In each hip joint of a hopping robot a servo turns a sheet-metal fork, but the fork's arm stands clear of the servo's output disc. This part fills the gap and centres the arm. Datum: centre of the disc's face, z outward; mm.

- Output disc: 22 across, eight M2 threads on a 16 circle, 2.7 deep, and a central boss 8 across and 2 high.
- The arm lies from z 2 to z 4. It has a notch 10.2 wide, open at the arm's tip and round at its end on the axis, and five M2 clearance holes at 45° steps on the 16 circle.
- M2 × 6 cap screws go in from outside the arm.
- Loads: 2.3 N m of torque and 75 N across the axis at landing.
- Two joints in each robot, so four a year.

Centring matters on both sides, so the spacer is turned from 6061 aluminium with hub, rim and bore in one chucking. It is anodised.

A disc of 22 × 2 mm fills the gap over the whole output face. Its 8.1 mm bore fits over the servo's boss. A 10 mm hub rises another 2 mm into the arm's notch, with 0.1 mm on each side, and ends level with the arm's outside. Its wall is 0.95 mm.

Eight plain 2.2 mm holes follow the servo's pattern, so the spacer fits in any of eight positions. The screws pass 4 mm of arm and spacer and reach 2 mm into the servo's threads. The five screws lie on one half of the 16 circle, so their common centre is 3.86 mm off the axis and they share the torque unevenly. The squares of their distances from that centre add up to 245 mm². At 2.3 N m the two end screws, 8.88 mm from it, take the most: 2300 × 8.88 / 245 = 83 N each.

The model, in CadQuery:

```python
"""Horn spacer. Sits on the horn's hub and fills the fork; the origin is the horn's face."""

import cadquery as cq

M2_CLEAR = 2.2
EDGE = 0.3
HORN_D = 22
HORN_PCD = 16
HORN_HOLES = 8
SPACER_T, SPACER_BORE, HUB_D = 2, 8.1, 10
FORK_T = 2


def hubbed_disc(thickness):
    """A disc of the horn's size, with a hub that pilots in a fork's notch."""
    return (
        cq.Workplane("XY")
        .circle(HORN_D / 2)
        .extrude(thickness)
        .edges("%CIRCLE")
        .chamfer(EDGE)
        .faces(">Z")
        .workplane()
        .circle(HUB_D / 2)
        .extrude(FORK_T)
        .faces(">Z")
        .edges()
        .chamfer(EDGE)
    )


spacer = (
    hubbed_disc(SPACER_T)
    .faces(">Z")
    .workplane()
    .hole(SPACER_BORE)
    .faces("<Z")
    .edges(cq.selectors.RadiusNthSelector(0))
    .chamfer(EDGE)
    .faces("<Z")
    .workplane()
    .polarArray(HORN_PCD / 2, 0, 360, HORN_HOLES)
    .hole(M2_CLEAR)
)

result = spacer
```
